A guide roller turns on this standing axle, between two fork cheeks. All lengths are from the roller's middle. Two 6212 bearings (bore 60, width 22) have their facing sides at 16 mm. Shaft seals for 60 mm run from 41 to 49 mm. The cheeks have pockets 60.2 mm wide, with floors at 62 mm and a 1 mm shim on each, and two M10 screws, 40 mm apart, come through each floor. Grease must reach the space between the bearings from one end, where the gun comes in 19 mm off the centre, square to the line of the screws. The roller pushes with up to 5 kN across the axle and 4.4 kN along it, 65 mm off its centre, in dust and scale. 240 a year.

The bearings fix the diameter at 60, and strength then hardly matters: even if the side push tilts all 5 kN onto one end, 5,000 N × 30.5 / 20,600 is under 8 MPa beside the middle collar. C45 is chosen for ground seats and seal tracks.

A 69 mm collar, 32 long, sets the bearings apart, and a circlip in a 57 mm groove holds each from outside. The side push bears on a groove wall 1.45 deep, at 4,400 / 266 = 17 MPa. The seats are ground to 60.01 for a close fit. The ends are 59.9, so the bearings slide over them freely, and the seals run there. Overall length is 122, to the faces of the shims.

Each end has two M10 threads, 22 deep, and a centre for turning and grinding. The grease nipple's M8 × 1 thread sits 19 off centre. From it a 7 mm bore leads past the near bearing to a 5 mm cross hole, which opens on the collar between the bearings.

CAD program (FreeCAD, mm):

```python
"""Upper axle. It stands still: a collar and two circlips locate the bearings, the seals run on its ends, and grease comes in from +Z"""

import math

import FreeCAD as App
import Part
from FreeCAD import Vector

ACCESS_HOLE_R = 935
TYRE_R = 850
TREAD_D = 130
ROLLER_BEARING = (60, 110, 22)
SEAL_LEAD = 2
STANDING_FIT = 0.01  # a ring that stands has a transition fit, and lies between a shoulder and a circlip
LEAD_IN, RELIEF_W, RELIEF_H, CENTRE_D = 1, 2, 0.3, 12  # chamfers, run-outs and 60 degree centres of turned pieces
LOWER_R = TYRE_R + TREAD_D / 2
UPPER_PLAY = 1
UPPER_R = LOWER_R + UPPER_PLAY
AXLE_D, AXLE_END_D, COLLAR_D, COLLAR_Y = ROLLER_BEARING[0], 59.9, 69, 16
CIRCLIP_Y = COLLAR_Y + ROLLER_BEARING[2]
AXLE_GROOVE_D = 57
AXLE_GROOVE_W = 2.15
AXLE_SCREW_PITCH = 40
AXLE_TAP = 22
GREASE_PORT = 5
GREASE_PORT_Y = 8
NIPPLE_TAP = 10
UPPER_NIPPLE_OFFSET = ACCESS_HOLE_R - UPPER_R  # where the grease gun comes in
CHEEK_Y = 54
CHEEK_POCKET = 8
FORK_SHIM_T = 1
UPPER_AXLE_Y = CHEEK_Y + CHEEK_POCKET - FORK_SHIM_T
COARSE = {6: (1, 5), 8: (1.25, 6.8), 10: (1.5, 8.5), 12: (1.75, 10.2), 16: (2, 14)}  # pitch, tap drill
NIPPLE_PITCH = 1
DRILL_POINT = 140
TAP_RUN_OUT = 3


def mirrored(half):
    """The corners of an outline that is symmetric about X."""
    return [(x, -y) for x, y in half] + half[::-1]


def turned(*outline):
    """A round body from its (radius, height) outline."""
    points = [Vector(r, 0, z) for r, z in outline]
    face = Part.Face(Part.makePolygon(points + points[:1]))
    return face.revolve(Vector(0, 0, 0), Vector(0, 0, 1), 360)


def point_length(d, angle=DRILL_POINT):
    return d / 2 / math.tan(math.radians(angle / 2))


def blind_hole(d, depth):
    return turned((0, 0), (0, -depth - point_length(d)), (d / 2, -depth), (d / 2, 0))


def tapped_hole(d, depth, drill=DRILL_POINT):
    pitch, core = COARSE[d]
    floor = -depth - TAP_RUN_OUT * pitch
    return turned((0, 0), (0, floor - point_length(core, drill)), (core / 2, floor), (core / 2, -depth), (d / 2, -depth), (d / 2, 0))


def centre_hole(d=CENTRE_D):
    return turned((0, 0), (0, -point_length(d, 60)), (d / 2, 0))


def axle_holes(front, back, grease_offset, grease_bore):
    """The centres and threads in an axle's two ends, and the way of the grease from its front."""
    holes = []
    for place in (App.Placement(Vector(0, 0, front), App.Rotation()),
                  App.Placement(Vector(0, 0, -back), App.Rotation(Vector(1, 0, 0), 180))):
        holes.append(centre_hole().transformed(place.toMatrix()))
        for y in (-AXLE_SCREW_PITCH / 2, AXLE_SCREW_PITCH / 2):
            screw = tapped_hole(10, AXLE_TAP).translated(Vector(0, y, 0))
            holes.append(screw.transformed(place.toMatrix()))
    holes.append(blind_hole(grease_bore, front - GREASE_PORT_Y + GREASE_PORT).translated(Vector(grease_offset, 0, front)))
    holes.append(Part.makeCylinder(GREASE_PORT / 2, COLLAR_D, Vector(grease_offset, 0, GREASE_PORT_Y), Vector(1, 0, 0)))
    return holes[0].multiFuse(holes[1:])


seat, end = (AXLE_D + STANDING_FIT) / 2, UPPER_AXLE_Y
steps = [(COLLAR_D / 2, COLLAR_Y), (seat - RELIEF_H, COLLAR_Y), (seat - RELIEF_H, COLLAR_Y + RELIEF_W), (seat, COLLAR_Y + RELIEF_W),
         (seat, CIRCLIP_Y), (AXLE_GROOVE_D / 2, CIRCLIP_Y), (AXLE_GROOVE_D / 2, CIRCLIP_Y + AXLE_GROOVE_W),
         (AXLE_END_D / 2, CIRCLIP_Y + AXLE_GROOVE_W), (AXLE_END_D / 2, end - SEAL_LEAD), (AXLE_END_D / 2 - LEAD_IN, end), (0, end)]
shaft = turned(*mirrored(steps[::-1]))
shaft = shaft.cut(axle_holes(end, end, UPPER_NIPPLE_OFFSET, 8 - NIPPLE_PITCH))
shaft = shaft.cut(Part.makeCylinder(8 / 2, NIPPLE_TAP, Vector(UPPER_NIPPLE_OFFSET, 0, end - NIPPLE_TAP)))

result = shaft.removeSplitter()
Part.show(result)
```
